This piece holds a wheel's gearmotor to a mower's plastic tub and keeps water out along the shaft. Datum: the shaft's axis and the tub's seat face, outward positive.

The motor is 36 mm across and goes into the tub through a 36.7 mm bore. Its face lies at 0, with a 22 mm pilot standing 2 mm proud and four M3 threads on a 28 mm circle. The M3 screws come with an O-ring in the head's underside. Its shaft is 10 mm. The tub's seat round the bore is 44.6 mm across, with four holes for 2.9 mm screws, 16 mm fore and aft of the axis and 23 mm above and below it. The wheel's hub washer starts at 14.4 mm.

The wheel puts in 4 N m at peak, and 80 N across the shaft at 33 mm when the mower is dropped. Hose water and grass sap reach the outside. 80,000 a year.

The 4 N m load the tub's screws, 28 mm from the axis, with 4000 / (4 × 28) = 36 N each. The 80 N at 33 mm adds about 80 × 33 / 46 / 2 = 29 N. That is modest, but it must not creep under screw heads, so I mould it in glass-filled nylon, 4 mm thick.

One side centres the motor in a 22 mm recess, 2 mm deep. Round it runs a groove 1.5 mm deep for a 39 x 2 mm O-ring, which is squeezed 0.5 mm and lands on the tub's seat outside the bore.

On the other side a collar holds a 10 x 17 x 5 mm lip seal. It ends at 9.6 mm, clear of the hub washer. The collar is 21.8 mm across, so that the M3 heads just fit round it. Their holes open into the tub inside the 39 mm O-ring, so only the O-rings under the heads keep water out there; plain M3 screws would leak.

The disc is only 47.5 mm wide; four ears reach out to the tub's screws. Everything draws along the axis.

CAD program (build123d, mm):

```python
"""Drive flange."""

import math
from build123d import *

DRAFT = 1
FLANGE_T = 4
GEAR_PCD = 28
GEAR_PILOT = 22
FLANGE_SCREWS = [(16, 23), (-16, 23), (-16, -23), (16, -23)]
O_RING, O_CORD = 39, 2


def outward(points, closed=True):
    """For each corner of an anticlockwise outline, the way that moves its sides out by 1."""
    flat, n = [Vector(p[0], p[1]) for p in points], len(points)
    sides = [(flat[(i + 1) % n] - flat[i]).normalized().cross(Vector(0, 0, 1)) for i in range(n if closed else n - 1)]
    pairs = zip([sides[-1 if closed else 0], *sides], sides if closed else [*sides, sides[-1]])
    return [(a + b) / (1 + a.dot(b)) for a, b in pairs]


def outline(corners, z=0.0, grow=0.0):
    """A closed wire through corners (x, y, radius) at height z, moved out by grow."""
    if sum(a[0] * b[1] - a[1] * b[0] for a, b in zip(corners, [*corners[1:], corners[0]])) < 0:
        corners = corners[::-1]
    spots, n, runs = [Vector(c[0], c[1], z) + way * grow for c, way in zip(corners, outward(corners))], len(corners), []
    for i, (c, p) in enumerate(zip(corners, spots)):
        a, b = (spots[i - 1] - p).normalized(), (spots[(i + 1) % n] - p).normalized()
        if len(c) < 3 or not c[2]:
            runs.append([p])
            continue
        r, half = max(c[2] + (grow if a.cross(b).Z < 0 else -grow), 0.3), math.acos(a.dot(b)) / 2
        runs.append([p + a * (r / math.tan(half)), p + (a + b).normalized() * (r / math.sin(half) - r), p + b * (r / math.tan(half))])
    edges = []
    for run, after in zip(runs, [*runs[1:], runs[0]]):
        edges += [Edge.make_three_point_arc(*run)] if len(run) == 3 else []
        edges += [Edge.make_line(run[-1], after[0])] if (run[-1] - after[0]).length > 1e-5 else []
    return Wire(edges)


def tiers(corners, levels, at=Plane.XY):
    """A solid of one outline, through levels (z, grow)."""
    return Solid.make_loft([at * outline(corners, z, grow) for z, grow in levels], ruled=True)


def lean(height, draft=DRAFT):
    return abs(height) * math.tan(math.radians(draft))


def block(corners, z0, z1, draft=DRAFT, grow=0.0, at=Plane.XY):
    """The outline at z0, drawn to z1 with draft; a negative draft widens it."""
    return tiers(corners, [(z0, grow), (z1, grow - lean(z1 - z0, draft))], at)


def oblong(x, y, wide, long, radius=0):
    return [(x + a * wide / 2, y + b * long / 2, radius) for a, b in ((1, -1), (1, 1), (-1, 1), (-1, -1))]


def peg(x, y, d, z0, z1, draft=DRAFT, at=Plane.XY):
    """A round boss or core pin of diameter d at z0, drawn to z1 with draft."""
    foot = Plane((x, y, z0), x_dir=(1, 0, 0), z_dir=(0, 0, z1 - z0))
    return at * (Solid.make_cone(d / 2, d / 2 - lean(z1 - z0, draft), abs(z1 - z0), foot) if draft else Solid.make_cylinder(d / 2, abs(z1 - z0), foot))


def polar(radius, angle, x=0, y=0):
    return x + radius * math.cos(math.radians(angle)), y + radius * math.sin(math.radians(angle))


def turned(corners, angle):
    c, s = polar(1, angle)
    return [(p[0] * c - p[1] * s, p[0] * s + p[1] * c, *p[2:]) for p in corners]


def spun(profile):
    """A solid of revolution about Z from corners (r, z, radius)."""
    return Solid.revolve(Face(Plane.XZ * outline(profile)), 360, Axis.Z)


def stadium(x, y, wide, long):
    return oblong(x, y, wide, long, min(wide, long) / 2 - 0.1)


groove = (O_RING + O_CORD) / 2
with BuildPart() as flange:
    add(peg(0, 0, 47.5, 0, FLANGE_T))
    add([block(turned(stadium(math.hypot(x, y) - 4, 0, 17, 9), math.degrees(math.atan2(y, x))), 0, FLANGE_T, 2) for x, y in FLANGE_SCREWS])
    add(peg(0, 0, 21.8, FLANGE_T, FLANGE_T + 5.6))
    bore = [(0, 0), (GEAR_PILOT / 2 + 0.08, 0), (GEAR_PILOT / 2 + 0.04, 2), (5.6, 2), (5.5, FLANGE_T), (8.5, FLANGE_T), (8.5, FLANGE_T + 5), (8.9, FLANGE_T + 5.6), (0, FLANGE_T + 5.6)]
    add(spun(bore), mode=Mode.SUBTRACT)  # the gearbox's pilot and the lip seal's seat
    add(spun([(groove - 1.4, 0), (groove + 1.4, 0), (groove + 1.3, 1.5), (groove - 1.3, 1.5)]), mode=Mode.SUBTRACT)
    with PolarLocations(GEAR_PCD / 2, 4, 45):
        add(peg(0, 0, 3.3, FLANGE_T, 0), mode=Mode.SUBTRACT)
    add([peg(x, y, 3.3, FLANGE_T, 0) for x, y in FLANGE_SCREWS], mode=Mode.SUBTRACT)

result = flange.part
```
